Link between axes 1 and 2 of a robot arm, 20 a year. Heights run along axis 1 from the arm's foot; y lies along axis 2, at height 327.

Below: a reducer's 74 mm output at 175, with eight M5 on 58 mm, a 4 mm dowel at radius 29 and a 24 mm cable bore. Its 107 mm case must be covered down to 140.8, over a 137 mm base. A loose stop ring's lug, radius 54 to 61.5, height 143 to 150, must be pushed round. The ring itself is 129 mm across and reaches up to 143.

Above: a barrel 90 wide and 94 across turns on axis 2. Its arm, 66 mm deep at 50 mm from the axis and 61 at 68, swings up to 115 degrees from upright. A reducer (70 mm body, flange seat at y = 54, sixteen M3 on 77 mm) enters from +y, a bearing stub with the same seat and four M3 from -y.

A motor, 60 mm square and 100 long, lies along y at height 231; its plate has M4 screws 37 beside and 12 above and below. Covers close at y = ±68.

Peaks: 178 N m on axis 1, 110 on axis 2.

A fork above, a skirt below and a motor room between them make a hollow shape that is hard to mill from solid. Twenty a year don't pay for dies, so it is sand-cast in A356 round one core, heat-treated to T6, and milled from four sides. Outer faces get 1.2 degrees of draft.

The cheeks stand 93 mm apart, which gives the barrel 1.5 mm each side, and are 7.5 mm thick at the reducer's seat. The floor between them and the barrel lies at 277, 3 mm below it.

The web on the lower reducer is 10 mm thick. Eight M5 screws at about 8 kN each, with a friction of 0.15 at 29 mm, hold 278 N m against 178. Their heads reach 66.5 mm across, so a 68 mm hole in the fork's floor lets them in from above.

A lug inside the skirt, from radius 55.5 outward, pushes the stop ring. Windows on both sides admit the motor and its cables.

The model, in CadQuery:

```python
"""Swing."""

import math
import cadquery as cq

PITCH = {3: 0.5}
CLEAR = {5: 5.5}
LEAD_IN = 0.5
DRAFT, CAST_STOCK, CAST_PLAY = math.tan(math.radians(1.2)), 2.5, 1.5  # the play is kept from any face that stays as cast
J2_Z = 327
GEAR_25 = dict(t=10, body=86, length=27, out=74, out_pcd=58, out_n=8, out_m=5, pin=4)
GEAR_25F = dict(flange=84, pcd=77, n=16, m=3, body=70)
BIG_PLATE = dict(half=31, screws=[(u, v) for u in (-37, 37) for v in (-12, 12)], m=4)
BELT_PITCH = 3
STAGES = [(42, 42, 90, 12), (28, 28, 92, 12), (24, 30, 109, 7.5), (32, 30, 52, 7.5), (24, 24, 80, 7.5), (24, 24, 108, 7.5)]
DOG_1 = dict(d=129, t=4.8, cast=(55.5, 7))
DOG_PLAY = 0.25
BASE_R = 71
BASE_H = 138
SEAL_GAP = 2.8
SWING_CLAMP = (-29, 0)
SWING_Z = BASE_H + SEAL_GAP
SWING_FLOOR = 185
SWING_SEAT = 54
SWING_SEAM = 68
SWING_BEVEL, SWING_THROAT, SWING_POCKET_Z, SWING_COVER_Z, SWING_ACCESS = (10, 13), 277, 192, 172, 68
SWING_ROWS = [(SWING_Z, 68.3, 68.3, 1), (161, 68.5, 69.5, 0.95), (181, 68.5, 75, 0.66), (201, 67, 81, 0.3), (221, 61, 82.2, 0.08),
              (241, 54.5, 82, 0.01), (261, 51.8, 82, 0), (281, 51.5, 82, 0)]
SWING_ROOM_ROWS = [(185, 60, 46), (205, 60, 46), (225, 54, 46), (245, 48, 46), (265, 45, 46)]
SWING_SCREWS = [(x, z) for x in (-46, 46) for z in (197, 268, 322)] + [(0, J2_Z + 46)]
TIE_Z = {"swing": 274}
TIE_SCREW = 14
SWING_SLOPE = [(20, SWING_THROAT), (80, SWING_THROAT - 19)]
INDEX_Z, INDEX_SCREWS, SWING_BAND = 157, (-11, 11), (139.4, 8)
BARREL_HALF = 45


def polar(r, angle):
    return r * math.cos(math.radians(angle)), r * math.sin(math.radians(angle))


def block(x0, x1, z0, z1, y0, y1, r=0):
    """A box from y0 to y1, with its edges along y rounded."""
    box = cq.Workplane("XZ", origin=((x0 + x1) / 2, y0, (z0 + z1) / 2)).rect(x1 - x0, z1 - z0).extrude(y0 - y1)
    return box.edges("|Y").fillet(r) if r else box


def turned(profile, axis="z"):
    """Revolves a profile of (diameter, height) about the axis."""
    plane = {"y": "XY", "z": "XZ"}[axis]
    return cq.Workplane(plane).polyline([(d / 2, h) for d, h in profile]).close().revolve(360, (0, 0, 0), (0, 1, 0))


def rod(d, z0, z1, at=(0, 0)):
    return cq.Workplane("XY", origin=(*at, z0)).circle(d / 2).extrude(z1 - z0)


def rods_y(d, y0, y1, places):
    return cq.Workplane("XZ", origin=(0, y0, 0)).pushPoints(places).circle(d / 2).extrude(y0 - y1)


def seat(d, axis, mouth, floor):
    """A bore with a lead-in at its mouth."""
    lead = math.copysign(LEAD_IN, floor - mouth)
    return turned([(0, mouth), (d + 2 * LEAD_IN, mouth), (d, mouth + lead), (d, floor), (0, floor)], axis)


def tap(m, face, end, places):
    """A blind thread along y from face to end, over its tapping drill's hole."""
    way, core = math.copysign(1, end - face), round(m - PITCH[m], 2)
    floor = end + way * 3 * PITCH[m]
    thread = turned([(0, face), (m, face), (m, end), (core, end), (core, floor), (0, floor + way * 0.18 * core)], "y")
    return thread.newObject([thread.val().translate(cq.Vector(x, 0, z)) for x, z in places])


def oval(z, a, b, full):
    """A smooth section between an ellipse (0.55) and a rounded box (1)."""
    quarter = [(a, 0), (a, full * b), (full * a, b), (0, b)]
    return cq.Wire.assembleEdges([
        cq.Edge.makeBezier([cq.Vector(i * x, j * y, z) for x, y in quarter[::i * j]])
        for i, j in ((1, 1), (-1, 1), (-1, -1), (1, -1))
    ])


def bevelled(z, a, b, roundness, bevel):
    """A section between a box with bevelled corners (0) and an ellipse (1), drafted along y."""
    side = a - DRAFT * (b - bevel[1])
    p0, p1, p2 = (a, 0), (side, b - bevel[1]), (side - bevel[0], b)
    box = [p0, ((p0[0] + p1[0]) / 2, (p0[1] + p1[1]) / 2), p1, ((p1[0] + p2[0]) / 2, (p1[1] + p2[1]) / 2), p2, (0, b)]
    round_ = [(a * math.cos(math.radians(t)), b * math.sin(math.radians(t))) for t in (0, 25, 50, 59, 68, 90)]
    half = [(p[0] * (1 - roundness) + q[0] * roundness, p[1] * (1 - roundness) + q[1] * roundness) for p, q in zip(box, round_)]
    half += [(-x, y) for x, y in half[-2::-1]]
    whole = [cq.Vector(x, y, z) for x, y in half + [(x, -y) for x, y in half[-2::-1]]]
    return cq.Wire.assembleEdges([
        cq.Edge.makeBezier([p, q * 2 - (p + r) * 0.5, r])
        for p, q, r in zip(whole[::2], whole[1::2], whole[2::2])
    ])


def belt_span(stage):
    """The centre distance at which a stage's belt is tight."""
    small, large, teeth, _ = stage
    free, step = BELT_PITCH * (teeth - (small + large) / 2) / 4, BELT_PITCH * (large - small) / math.pi
    return free + math.sqrt(free * free - step * step / 8)


SWING_GAP = BARREL_HALF + CAST_PLAY  # to the cheeks' inner faces
J2_MOTOR_Z = J2_Z - belt_span(STAGES[1])
J1_SEAT = BASE_H + GEAR_25["t"]
J1_OUT = J1_SEAT + GEAR_25["length"]
J2_PLATE_SCREWS = [(u, J2_MOTOR_Z + v) for u, v in BIG_PLATE["screws"]]
MARK = 2


def swing_skin():
    top, a, b, _ = SWING_ROWS[-1]
    side = a - DRAFT * (b - SWING_BEVEL[1])
    edge = [(side - SWING_BEVEL[0], -b), (side, SWING_BEVEL[1] - b), (a, 0), (side, b - SWING_BEVEL[1]), (side - SWING_BEVEL[0], b)]
    skirt = cq.Solid.makeLoft([bevelled(z, a, b, roundness, SWING_BEVEL) for z, a, b, roundness in SWING_ROWS], False)
    cheeks = (
        cq.Workplane("XY", origin=(0, 0, top))
        .polyline(edge + [(-x, y) for x, y in edge[::-1]]).close()
        .extrude(J2_Z - top)
    )
    dome = (
        cq.Workplane("XY", origin=(0, 0, J2_Z))
        .polyline([(0, -b), *edge, (0, b)]).close()
        .revolve(180, (0, 0, 0), (0, -1, 0))
    )
    d, width = SWING_BAND
    band = turned([(0, SWING_Z), (d, SWING_Z), (d, SWING_Z + width), (d - 5, SWING_Z + width + 1.5), (0, SWING_Z + width + 1.5)])
    return cq.Workplane(obj=skirt).union(cheeks).union(dome).union(band)


def swing_pocket(y0, y1):
    r = GEAR_25F["flange"] / 2 + 0.5
    return (
        cq.Workplane("XZ", origin=(0, y0, 0))
        .moveTo(-r, J2_Z)
        .lineTo(-r, SWING_POCKET_Z)
        .lineTo(r, SWING_POCKET_Z)
        .lineTo(r, J2_Z)
        .threePointArc((0, J2_Z + r), (-r, J2_Z))
        .close()
        .extrude(y0 - y1)
        .edges("|Y and <Z").fillet(10)
    )


def swing_gap():
    (x0, z0), (x1, z1) = SWING_SLOPE
    return (
        cq.Workplane("XZ")
        .polyline([(-x1, z1), (-x0, z0), (x0, z0), (x1, z1), (x1, J2_Z + 70), (-x1, J2_Z + 70)]).close()
        .extrude(SWING_GAP, both=True)
        .edges("|Y").edges("not (<X or >X)").fillet(60)
    )


def swing_room(stock=0):
    """The cored rooms: the skirt over reducer 1, the motor's room and its windows."""
    half = BIG_PLATE["half"]
    inner, spread = DOG_1["cast"]
    motor_room = cq.Solid.makeLoft([oval(z + stock * (z == SWING_FLOOR), a, b, 0.9) for z, a, b in SWING_ROOM_ROWS], False)
    reducer_room = turned([(0, SWING_Z - 4), (126, SWING_Z - 4), (126, J1_OUT - 12), (106, J1_OUT - 2 - stock), (0, J1_OUT - 2 - stock)])
    dog = (
        cq.Workplane("XY", origin=(0, 0, SWING_Z))
        .moveTo(*polar(inner, 180 - spread))
        .lineTo(*polar(BASE_R, 180 - spread))
        .threePointArc(polar(BASE_R, 180), polar(BASE_R, 180 + spread))
        .lineTo(*polar(inner, 180 + spread))
        .threePointArc(polar(inner, 180), polar(inner, 180 - spread))
        .close()
        .extrude(J1_OUT - SWING_Z)
    )
    return (
        cq.Workplane(obj=motor_room)
        .union(reducer_room.cut(dog))
        .union(block(-half - 0.5, half + 0.5, J2_MOTOR_Z - half - 2, J2_MOTOR_Z + half + 1, 0, SWING_SEAM, 5))
        .union(block(-36, 36, SWING_POCKET_Z + CAST_STOCK, J2_MOTOR_Z + half + 1, -SWING_SEAM, -20, 10))
        .union(block(-12, 12, SWING_FLOOR + 1, J2_MOTOR_Z, 3 - SWING_SEAT, -20, 6))
    )


def swing_shape():
    """The skin less the places of the covers."""
    shape = swing_skin()
    for s in (-1, 1):
        shape = shape.cut(block(-80, 80, SWING_COVER_Z, J2_Z + 70, s * SWING_SEAM, s * 100))
    return shape


def output_seat(gear, face, back):
    """Pilot, screw holes and dowel hole for a reducer's output, in a web from face to back."""
    screws = (
        cq.Workplane("XY", origin=(0, 0, face))
        .polarArray(gear["out_pcd"] / 2, 180 / gear["out_n"], 360, gear["out_n"])
        .circle(CLEAR[gear["out_m"]] / 2)
        .extrude(back - face)
    )
    pin = rod(gear["pin"] + 0.02, face, back, (gear["out_pcd"] / 2, 0))
    return seat(gear["out"], "z", face - 2, face), screws, pin


def make_swing():
    swing = swing_shape().cut(swing_room(2)).cut(swing_gap())
    for s in (-1, 1):
        count, start = (GEAR_25F["n"], 180 / GEAR_25F["n"]) if s > 0 else (4, 22.5)
        gear_screws = (
            cq.Workplane("XZ", origin=(0, s * SWING_SEAT, J2_Z))
            .polarArray(GEAR_25F["pcd"] / 2, start, 360, count)
            .circle(GEAR_25F["m"] / 2)
            .extrude(s * (SWING_SEAT - SWING_GAP))
        )
        swing = (
            swing.cut(swing_pocket(s * SWING_SEAT, s * SWING_SEAM))
            .cut(seat(GEAR_25F["body"], "y", s * SWING_SEAT, s * SWING_GAP).translate((0, 0, J2_Z)))
            .cut(gear_screws)
            .cut(tap(3, s * SWING_SEAM, s * (SWING_SEAM - 8.5), SWING_SCREWS))
        )
    swing = (
        swing.cut(rods_y(BIG_PLATE["m"], SWING_SEAT, SWING_SEAT - 18, J2_PLATE_SCREWS))
        .cut(tap(3, -SWING_SEAT, 5 - SWING_SEAT, [(TIE_SCREW, TIE_Z["swing"])]))
        .cut(rod(DOG_1["d"] + 1, SWING_Z, BASE_H + DOG_1["t"] + 2 * DOG_PLAY))
        .cut(rod(GEAR_25["body"] + 6, J1_OUT - 5, J1_OUT - 2))
    )
    for tool in output_seat(GEAR_25, J1_OUT, SWING_FLOOR):
        swing = swing.cut(tool)
    swing = (
        swing.cut(rod(42, J1_OUT, SWING_FLOOR))
        .cut(rod(SWING_ACCESS + 2, SWING_FLOOR, SWING_FLOOR + 3))
        .cut(rod(SWING_ACCESS, SWING_ROOM_ROWS[-1][0] - 1, SWING_THROAT + 1))
    )
    for s in (-1, 1):
        swing = (
            swing.cut(block(-30, 30, INDEX_Z - 6, INDEX_Z + 6, s * (SWING_SEAM - 0.5), s * 80))
            .cut(rods_y(3, s * SWING_SEAM, s * 58, [(x, INDEX_Z) for x in INDEX_SCREWS]))
        )
    swing = swing.cut(rod(3, J1_OUT, SWING_FLOOR, SWING_CLAMP))
    z0, z1 = SWING_Z - 1, INDEX_Z - 5
    witness = cq.Workplane("XZ", origin=(0, -68.5, (z0 + z1) / 2)).slot2D(z1 - z0 + MARK, MARK, 90).extrude(5)
    return swing.cut(witness)


result = make_swing()
```
